Job: clamp the inner rings of a ball screw's fixed bearings with about 11 kN and stay tight at 3,000 rpm, through starts and reversals.

The screw has an M15 x 1 thread there. The nut presses on a hardened collar, 20 mm outside, that stands 1 mm out of a wall with a 26 mm hole. From the collar's face it is 15 mm to the start of a plain 12 mm shaft end, 23 mm long, which a coupling will need in full.

The fitter tightens it along the shaft through a 52 mm opening, with a deep socket. The space above the nut is open, so a small key reaches it from the side. It must come off again without harm to the screw's thread. 600 a year.

The nut uses the whole 15 mm up to the coupling's seat. Its body is 25 mm across. With a friction factor of 0.18, 30 N m gives 30 / (0.18 x 0.015) = 11 kN.

A socket has to grip it from the end, so the free end has a head with four flats, 22 mm across, its corners turned to 27 mm. That passes the 52 mm opening with room for the socket's wall. The deep socket must be a square or eight-point one of 22 mm, as the usual hexagon and twelve-point sockets don't grip four flats.

Even a fine thread can work loose under reversals. An M4 hole in the side takes a set screw, and there is room under it for a brass pad, so the screw's thread isn't bruised.

It is turned from C45. Thread and clamping face are cut in one chucking, as a face out of square would bend the journal. Flats and side hole follow.

The model, in CadQuery:

```python
"""Lock nut. The head's free face is z = 0; the set screw comes in along y."""

import cadquery as cq

M4 = 4
M15 = 15
LEAD_IN = 0.5  # chamfer of bores and outer edges
LOCK_L, LOCK_D, LOCK_HEAD_L, LOCK_HEAD_D, LOCK_FLATS, LOCK_FLATS_L = 15, 25, 5, 27, 22, 5.5
SET_SCREW_AT = (LOCK_HEAD_L + LOCK_L) / 2

flats = (
    cq.Workplane("XY")
    .circle(LOCK_HEAD_D)
    .rect(LOCK_FLATS, LOCK_FLATS)
    .extrude(LOCK_FLATS_L)
)
set_screw_hole = (
    cq.Workplane("XZ")
    .center(0, SET_SCREW_AT)
    .circle(M4 / 2)
    .extrude(-LOCK_D)
)

nut = (
    cq.Workplane("XY")
    .circle(LOCK_HEAD_D / 2)
    .extrude(LOCK_HEAD_L)
    .union(cq.Workplane("XY").circle(LOCK_D / 2).extrude(LOCK_L))
    .faces(">Z")
    .workplane(origin=(0, 0, LOCK_L))
    .hole(M15)
    .faces(">Z")
    .edges()
    .chamfer(LEAD_IN)
    .cut(flats)
    .cut(set_screw_hole)
)

result = nut
```
